This piece holds a delivery robot's fixed wheel axle up against its suspension block, and it also carries the wheel's brake. Taking it off must free wheel and brake downward as one.

From the axle's axis:
- The axle has a flat underside 7.3 mm below, about 8.7 mm wide and 30.4 mm long, centred on the block's middle plane. The block's lower face is 7 mm below.
- The block has four M5 threads, 7.5 mm either side across and 16 mm fore and aft.
- The brake bolts on from the outboard side by two M4 threads, 26 mm fore and aft and 15 mm below. Its face must stay 1 mm clear of the block, whose side is 14 mm outboard of the middle plane.
- The opening in the floor plate reaches 37 mm fore and aft, and 22 mm inboard.

The motor twists the axle with up to 13 N m, and the brake reacts with 8 N m. A shock lifts the wheel with 700 N, 44 mm outboard of the block. Required: 2,000 a year, for indoor use.

A plain block does all of this, so I saw it from 6061-T6 flat bar, 30 × 66 × 15 mm, drill it in a jig and anodise it.

The 30 mm width puts its side 15 mm from the middle plane, which gives the brake its 1 mm of clearance. The 66 mm length leaves 4.8 mm of metal outside the brake's holes and passes the 74 mm opening.

The top face meets the axle's flat 0.3 mm before it would touch the block, so the four M5 screws squeeze the axle and nothing else. Peak torque tries to prise the flats apart with about 13,000 / 8.7 = 1,500 N. The shock tilts the axle about the block's outer edge and pulls on the inboard screws with 700 × 44 / 21.5 = 1,430 N. Four M5 screws hold both.

Two 4.5 mm holes run across the block for the brake's screws. They lie 30 mm from the axle's axis, so 8 N m puts 133 N on each. All holes are plain, because the threads are in the neighbours.

CAD program (build123d, mm):

```python
"""Axle clamp. It carries the brake, 1 clear of the suspension block: its four screws alone hold wheel and brake in the robot.
z = 0 is its underside, 22.3 below the axle's axis; x runs along the axle."""

from math import cos, radians, sin
from build123d import *

CLEAR = {3: 3.4, 4: 4.5, 5: 5.5, 6: 6.6, 8: 9}  # clearance holes by thread
CLAMP_W = 30
CLAMP_L = 66
CLAMP_T = 15
CLAMP_SCREWS = (7.5, 16)
AXLE_FLATS = 14.6
CLAMP_Z = -AXLE_FLATS / 2 - CLAMP_T  # from the axle
HOLDING_PCD = 60
HOLDING_DROP = 30


def rod(d, start, end):
    """A cylinder from one point to another."""
    way = Vector(end) - Vector(start)
    return Solid.make_cylinder(d / 2, way.length, Plane(start, z_dir=way))


def both(*points):
    """The points and their mirror images across x = 0."""
    return [(s * x, y) for x, y in points for s in (-1, 1)]


def four(x, y):
    return [(-x, -y), (x, -y), (x, y), (-x, y)]


def turned_to(points, angle):
    c, s = cos(radians(angle)), sin(radians(angle))
    return [(x * c - y * s, x * s + y * c) for x, y in points]


def drills(holes):
    return [rod(d, at, Vector(at) + Vector(way) * depth) for at, way, d, depth, tapped in holes]


def holding_screws():
    """The brake's two screws, as y and z from the axle."""
    return both(*turned_to([(HOLDING_PCD / 2, 0)], -HOLDING_DROP))


def clamp_holes():
    """Up through it for its own screws, and across it for the brake's."""
    return ([((x, y, 0), (0, 0, 1), CLEAR[5], CLAMP_T, False) for x, y in four(*CLAMP_SCREWS)]
            + [((-CLAMP_W / 2, y, z - CLAMP_Z), (1, 0, 0), CLEAR[4], CLAMP_W, False) for y, z in holding_screws()])


with BuildPart() as clamp:
    with BuildSketch():
        Rectangle(CLAMP_W, CLAMP_L)
    extrude(amount=CLAMP_T)
    add(drills(clamp_holes()), mode=Mode.SUBTRACT)

result = clamp.part
```
